- Tail shaft of a two-chain tray conveyor. It helps to keep both chains in step, so that trays run square.
- Datum: middle of the shaft.
- Bearings: two flange units with 20 mm bore, centred 87 mm to each side.
- Sprockets: teeth 120 mm to each side, pitch radius 38.6 mm, hubs reaching out to 144.4 mm. Bore 20 H7, for 6 x 6 mm keys, keyways aligned with the teeth.
- Each chain pulls 300 N. If one side jams, 10 N·m passes through its key.
- 70 rpm, crumbs and damp cloths.
- One per machine, 20 machines a year.

The sprockets sit outside the bearings, so the shaft bends over a 33 mm overhang: 300 N gives 9.9 N·m, or 13 MPa in a 20 mm bar. The standard bore is therefore ample, and one diameter runs from end to end without shoulders.

I turn it from 304 bright bar and grind it 0.04 mm under size, so bearings and sprockets slide on. At 296 mm it stands 3.6 mm out of each hub. The ends have a 1 mm chamfer.

An idler could run with loose wheels, but then only the drive shaft would keep the chains in step, and one that jumped a tooth there would turn the tray. Both sprockets are keyed instead, in keyways 22 mm long and 3.5 mm deep that face the same way. A 10 N·m jam loads a key to 25 MPa.

The part in CadQuery (millimetres):

```python
"""Conveyor idler shaft."""

import cadquery as cq

SIDES = (-1, 1)  # front, rear
KEYS = {35: (10, 8, 5), 25: (8, 7, 4), 20: (6, 6, 3.5)}  # DIN 6885: width, height, depth in the shaft
KEY_L = {35: 32, 25: 32, 20: 22}
FIT = 0.04  # what a ground shaft lies under its bore
EDGE = 1  # lead-in chamfer
STRAND_Y = 120
LIGHT_D = 20
FEED_SHAFT_L = 296
FEED_KEY = 11

shaft = (
    cq.Workplane("YZ")
    .workplane(offset=-FEED_SHAFT_L / 2)
    .circle((LIGHT_D - FIT) / 2)
    .extrude(FEED_SHAFT_L)
    .edges("%CIRCLE")
    .chamfer(EDGE)
)

w, _, sunk = KEYS[LIGHT_D]
keyways = (
    cq.Workplane("XY")
    .workplane(offset=LIGHT_D / 2 - sunk)
    .pushPoints([(s * (STRAND_Y + FEED_KEY), 0) for s in SIDES])
    .slot2D(KEY_L[LIGHT_D], w)
    .extrude(sunk)
)

result = shaft.cut(keyways)
```
